Base plate of a tower that carries one corner of a microscope platform on an optical table. 400 a year. Heights count from the table, positions from the tower's centre.

- Four columns, 25 mm across and tapped M6, stand at (±25, ±25) on 4 mm spacers. Their screws come from below, and nothing may touch the table before the plate does.
- A turning disc clamps the plate to the table with one M6 bolt, up to 16 mm off centre. The disc is 43.6 mm across from 0.5 to 6 mm up, and 51.6 mm from there to 11.5 mm. It must turn freely under the spacers.
- The tower must slide sideways under a bolt already started in the table; its washer is 12 mm across.
- Accessories need an M6 thread in two opposite edges.
- Loads: 200 N down, 250 N sideways at 269 mm up, 8 kN from the bolt.
- Saline drips; wiped with ethanol.

The disc sets the thickness. A 44 mm hole with a 52 mm counterbore, 6 mm deep, leaves a ledge 6 mm high for the disc to pull on. At 12 mm thick, the plate's top stands 0.5 mm above the disc, so the spacers don't pinch it.

The plate is 76 mm square. The sideways load makes 67 N m, and with the bolt 16 mm off centre there are still 22 mm to the edge. The bolt then needs 3.1 kN of its 8 kN.

A 20 mm gap runs from the centre out through one side and lets the started bolt and its washer in. The four column holes are counterbored 7 mm deep from below, which sinks a 6 mm M6 head. Between these counterbores and the disc's seat, 3.8 mm of wall remains. The M6 edge holes stop at 9 mm, 3 mm short of the seat.

I mill it from 6061-T6 and anodise it against saline. Outline, ledge and gap need only plain cutters.

The model, in CadQuery:

```python
"""Tower foot."""

import cadquery as cq

GRID = 25
M6 = 6
CLEAR = {M6: 6.6}
CBORE = {M6: 11.1}
TOWER_W = 76
TOWER_T = 12
TOWER_CBORE_DEEP = 7
FOOT_TAP = 9
PIVOT_BORE = 52
PIVOT_NECK = 44
PIVOT_LEDGE = 6
FOOT_GAP = 20
CORNERS = [(a * GRID, b * GRID) for a, b in ((-1, -1), (1, -1), (1, 1), (-1, 1))]


def side_holes(plate, deep):
    """Tapped holes for accessories in two edges of a tower plate."""
    for side in ("<X", ">X"):
        plate = plate.faces(side).workplane(origin=(0, 0, TOWER_T / 2)).hole(M6, deep)
    return plate


foot = (
    cq.Workplane("XY")
    .box(TOWER_W, TOWER_W, TOWER_T, centered=(True, True, False))
    .faces(">Z")
    .workplane(origin=(0, 0, 0))
    .cboreHole(PIVOT_NECK, PIVOT_BORE, TOWER_T - PIVOT_LEDGE)
)

# the gap lets the foot slide under a bolt that is already started
gap = (
    cq.Workplane("XY", origin=(0, TOWER_W / 2, 0))
    .box(FOOT_GAP, TOWER_W, TOWER_T, centered=(True, True, False))
)
foot = foot.cut(gap)

foot = (
    foot.faces("<Z")
    .workplane(origin=(0, 0, 0))
    .pushPoints(CORNERS)
    .cboreHole(CLEAR[M6], CBORE[M6], TOWER_CBORE_DEEP)
)
foot = side_holes(foot, FOOT_TAP)

result = foot
```
